- Makes the screening contact between a plug's sheet-steel housing and the metal shell of the socket that it enters.
- It is soldered to the flat inner wall of the housing. Datum: mouth edge of that wall.
- The socket's shell slides in from the mouth, parallel to the wall and 1.2 mm from it, and passes 12 mm deep. It must not catch on the strip going in or out.
- Free wall for each strip: 34 mm along the mouth, 13 mm deep.
- The contact must spring back after every mating and follow a shell that is not quite flat.
- Cleanroom air, 0 to 60 C.
- Four strips in each plug, 8,000 a year.

The shell leaves 1.2 mm, and contact has to survive repeated mating, so the strip is a row of springs standing about 1.7 mm high at rest. Each gives way by roughly 0.5 mm.

The material is 0.2 mm mill-hardened beryllium copper, nickel-plated. It solders, conducts and needs no hardening after forming. With 6 mm from the flat to the crest, the stress is 1.5 x 130,000 x 0.2 x 0.47 / 6² = 510 MPa, which the harder mill tempers take without setting.

The flat root lies next to the mouth, so the shell meets a rising ramp and never a free edge. Behind the crest the tips bend back toward the wall. Three slits divide the 32 mm strip into four fingers that move separately; the slits end in full radii so they do not start cracks.

At 8,000 a year a progressive die makes it. Bends have a 0.6 mm radius, three thicknesses, because hard strip cracks over sharper ones.

The model, in OpenSCAD:

```openscad
// Finger strip. y runs inward from the mouth edge of the wall, z away from the wall.
// z = 0 is the middle of the flat root's thickness, so the wall's face lies at z = -0.1.

$fn = 96;
eps = 0.01;

HALF = 14;
STRIP_L = 32;
STRIP_T = 0.2;
STRIP_R = 0.6;
SLITS = [-8, 0, 8];
SLIT = 0.8;
SLIT_ROOT = 3.4;
FINGER = [[0.5, 0], [4, 0], [10, 1.5], [12, 0.9]];  // mill-hardened strip, at rest; the socket's shell presses it back
BEND_STEPS = 12;

function heading(from, to) = atan2(to.y - from.y, to.x - from.x);
function along(angle) = [cos(angle), sin(angle)];
function across(angle) = [-sin(angle), cos(angle)];

// The points of a bend, each with the heading of the middle line there.
function bend(before, corner, after, radius) =
    let (
        a = heading(before, corner),
        b = heading(corner, after),
        side = sign(b - a),
        setback = radius * tan(abs(b - a) / 2),
        centre = corner - setback * along(a) + side * radius * across(a)
    )
    [for (i = [0 : BEND_STEPS])
        let (h = a + (b - a) * i / BEND_STEPS)
        [centre - side * radius * across(h), h]];

// The section of a sheet that is bent along its middle line.
module folded(middle, thickness, radius) {
    last = len(middle) - 1;
    path = concat(
        [[middle[0], heading(middle[0], middle[1])]],
        [for (i = [1 : last - 1])
            each bend(middle[i - 1], middle[i], middle[i + 1], radius + thickness / 2)],
        [[middle[last], heading(middle[last - 1], middle[last])]]
    );
    polygon(concat(
        [for (p = path) p[0] - thickness / 2 * across(p[1])],
        [for (i = [len(path) - 1 : -1 : 0]) path[i][0] + thickness / 2 * across(path[i][1])]
    ));
}

module slit() {
    linear_extrude(2 * HALF, center = true)
        hull()
            for (y = [0, STRIP_L])
                translate([0, y]) circle(d = SLIT);
}

difference() {
    rotate([90, 0, 90])
        linear_extrude(STRIP_L, center = true)
            folded(FINGER, STRIP_T, STRIP_R);
    for (x = SLITS)
        translate([x, SLIT_ROOT, 0]) slit();
}
```
